- Right wall of a one-person walking chair; one a year.
- Datum: the ground below the crank axis; (x forward, z up), mm.
- Outside, the leg bank: crank bearing 32 × 7 at (0, 307), stopped inward; 12 mm spigots at (±86, 439), (±126.7, 281), (0, 134). The last pulls outward with 740 N.
- Outside, a chain guard on M5 screws: (−69.5, 332.3), (69.5, 281.7), (−46.5, 375), (79.4, 329.2).
- Inside, the gearmotor: shaft (33.3, 398.5), four M8 at ±26 both ways, 6 mm of chain adjustment at 70 degrees.
- M6: tray (35/100/165, 143); rear panel (−260, 343), (−252, 292), (−260, 232), (−277, 186); skids (372/402, 57), (−280/−250, 42), soles 22 lower.
- M8: cross bars (240, 126), (−30, 134); footrest (285, 231), (395, 200), (244, 334).
- Seat: pan's underside at z = 536; 12 mm stub (168, 488); 15 mm neck (−206, 519), lifting off rearward.

Everything bolts to one plane, so this is a single laser-cut plate of 6061-T6. The crank bearing sets its thickness: 7 mm of seat and a 1 mm lip, bored 29, that stops the outer ring make 8 mm. Bearing and spigot seats are milled from the outer face, where the bank stands, so that they are true to each other.

The outline runs down at nose and heel to carry the skids, and ends 5 mm above their soles, so that the skids touch first. Between them the lower edge rises to 110 mm.

The seat's rear neck enters an open slot, 15.1 mm wide, that climbs rearward at 40 degrees. The rider's weight draws the neck to its closed end, and the front stub locks it there.

The gearmotor's holes are slots, 9 mm wide, with 6 mm of travel along the chain. The guard's holes are tapped M5, as nuts inside would be hard to reach. Nine round windows save weight.

CAD program (CadQuery, mm):

```python
"""Right chassis side, lying on its inner face: y is the height above the ground, the brief's z, and the outer face is at z = 8."""

import math
import cadquery as cq

HIP_X, HIP_DROP = 126.7, 26
CRANK_Z = 307
AXLE_D = 16
RUN_PLAY = 0.05
FRAME_T = 8
SPIGOT_SEAT = 12
SPIGOT_LEAD = 0.2
HORN = (86, 132)
KEEL_DROP = 173
BEARING_D = 32
BEARING_W = 7
BEARING_LIP = 29
SEAT_D = BEARING_D + 0.01
SEAT_LEAD = 0.5
PAN_T = 2
FOOTREST_T = 4
SEAT_Z = 538
NOSE, HEEL = (387, 35), (-265, 20)  # middle, and height above the ground
SKID_PITCH = 30
SKID_R = 20
SKID_PROUD = 5
SKID_SCREW = 2
RUNNER_R = 16
SKID_SCREWS = [(x + end * SKID_PITCH / 2, z + SKID_R + SKID_SCREW) for x, z in (NOSE, HEEL) for end in (-1, 1)]
RUNNER_HALF = SKID_PITCH / 2 + RUNNER_R
NOSE_RUNNER, HEEL_RUNNER = ([(x + end * RUNNER_HALF, z + SKID_PROUD, RUNNER_R) for end in (-1, 1)] for x, z in (NOSE, HEEL))
CHASSIS_OUTLINE = [(-376, 203, 6), (HEEL[0] - RUNNER_HALF, 173, 10), *HEEL_RUNNER, (-150, 110, 120), (270, 110, 120), *NOSE_RUNNER, (NOSE[0] + RUNNER_HALF, 212, 10), (300, 240, 120),
                   (215, 440, 150), (196, SEAT_Z - PAN_T, 12), (-232, SEAT_Z - PAN_T, 12), (-226, 420, 60), (-322, 318, 300)]
CHASSIS_WINDOWS = [(-130, 365, 84), (-160, 212, 70), (165, 212, 70), (170, 365, 64), (-110, 488, 44), (60, 494, 44), (362, 124, 62), (266, 170, 62), (-240, 118, 62)]
TRAY_SCREW_Z = 143
TRAY_SCREWS = [35, 100, 165]
PANEL_SCREWS = [(-260, 343), (-252, 292), (-260, 232), (-277, 186)]
CROSS_BARS = [(240, 126), (-30, CRANK_Z - KEEL_DROP)]
FOOTREST_X = (305, 560)
FOOTREST_Z = 212
FOOTREST_FLANGE = 28
FOOTREST_FOLD = 105
FOOTREST_EAR = (-20, 23)
FOOTREST_STOP = 110
CHAIN_CENTRES, CHAIN_LEAN = 97.4, 70
MOTOR_BOLT = 26
MOTOR_SLOT = 6
GUARD_FEET = [(0, 74), (48, 67)]  # along the chain, and across
CHAIR_HOLE = 8.2
SADDLE_D = 15
SADDLE_LEAN = 40
STUB_SEAT = 12
FRONT_ROD = (168, 488)
REAR_ROD = (-206, 519)


def polar(length, angle, start=(0, 0)):
    return (start[0] + length * math.cos(math.radians(angle)), start[1] + length * math.sin(math.radians(angle)))


def heading(p, q):
    return math.degrees(math.atan2(q[1] - p[1], q[0] - p[0]))


def turned(point, angle, start):
    return polar(math.hypot(*point), heading((0, 0), point) + angle, start)


def rounded(corners):
    """A closed outline through corners (x, y, radius)."""
    points = [cq.Vector(x, y) for x, y, _ in corners]
    outline = cq.Workplane("XY")
    for i, (_, _, r) in enumerate(corners):
        p = points[i]
        back = (points[i - 1] - p).normalized()
        ahead = (points[(i + 1) % len(points)] - p).normalized()
        half = back.getAngle(ahead) / 2
        start = p + back * (r / math.tan(half))
        middle = p + (back + ahead).normalized() * (r / math.sin(half) - r)
        end = p + ahead * (r / math.tan(half))
        outline = outline.lineTo(start.x, start.y) if i else outline.moveTo(start.x, start.y)
        outline = outline.threePointArc((middle.x, middle.y), (end.x, end.y))
    return outline.close()


BANK_RODS = [(-HORN[0], HORN[1]), HORN, (-HIP_X, -HIP_DROP), (HIP_X, -HIP_DROP), (0, -KEEL_DROP)]
CHASSIS_SCREWS = [*[(x, TRAY_SCREW_Z) for x in TRAY_SCREWS], *PANEL_SCREWS]
FOOTREST_PIN_D = AXLE_D - RUN_PLAY
FOOTREST_PIVOT = (FOOTREST_X[0] + FOOTREST_EAR[0], FOOTREST_Z - FOOTREST_T + FOOTREST_EAR[1])
FOOTREST_STOPS = {angle: turned((FOOTREST_STOP, off - FOOTREST_EAR[1]), angle, FOOTREST_PIVOT) for angle, off in ((0, -FOOTREST_PIN_D / 2), (FOOTREST_FOLD, FOOTREST_FLANGE + FOOTREST_PIN_D / 2))}
MOTOR_AT = polar(CHAIN_CENTRES, CHAIN_LEAN, (0, CRANK_Z))
MOTOR_BOLTS = [(MOTOR_AT[0] + x, MOTOR_AT[1] + y) for x in (-MOTOR_BOLT, MOTOR_BOLT) for y in (-MOTOR_BOLT, MOTOR_BOLT)]


def chassis_blank():
    # the plate, with the open saddle for the rear rod and its rounded mouth
    blank = (
        rounded(CHASSIS_OUTLINE)
        .extrude(FRAME_T)
        .faces(">Z")
        .workplane(origin=(0, 0, 0))
        .pushPoints([polar(30, 180 - SADDLE_LEAN, REAR_ROD)])
        .slot2D(60 + SADDLE_D + 0.1, SADDLE_D + 0.1, -SADDLE_LEAN)
        .cutBlind(-FRAME_T)
        .edges("|Z")
        .edges(cq.selectors.BoxSelector((-235, 526, 0), (-210, 540, FRAME_T)))
        .fillet(1.5)
    )
    holes = [(*FRONT_ROD, STUB_SEAT + 0.1), (*MOTOR_AT, 32)]
    holes += [(*turned((x, side * y), CHAIN_LEAN, (0, CRANK_Z)), 5) for x, y in GUARD_FEET for side in (-1, 1)]  # M5
    holes += [(*p, CHAIR_HOLE) for p in (*CROSS_BARS, FOOTREST_PIVOT, *FOOTREST_STOPS.values())]
    for x, y, d in holes + CHASSIS_WINDOWS:
        blank = blank.pushPoints([(x, y)]).hole(d)
    return (
        blank.pushPoints(CHASSIS_SCREWS + SKID_SCREWS)
        .hole(6.6)
        # the gearmotor slides in them to tension the chain
        .pushPoints(MOTOR_BOLTS)
        .slot2D(MOTOR_SLOT + 9, 9, CHAIN_LEAN)
        .cutBlind(-FRAME_T)
    )


at = (0, CRANK_Z)

result = (
    chassis_blank()
    .pushPoints([(at[0] + x, at[1] + z) for x, z in BANK_RODS])
    .cskHole(SPIGOT_SEAT, SPIGOT_SEAT + 2 * SPIGOT_LEAD, 90)
    .pushPoints([at])
    .cboreHole(BEARING_LIP, SEAT_D, BEARING_W)
    .faces(">Z")
    .edges(cq.selectors.NearestToPointSelector((*at, FRAME_T)))
    .chamfer(SEAT_LEAD)
)
```
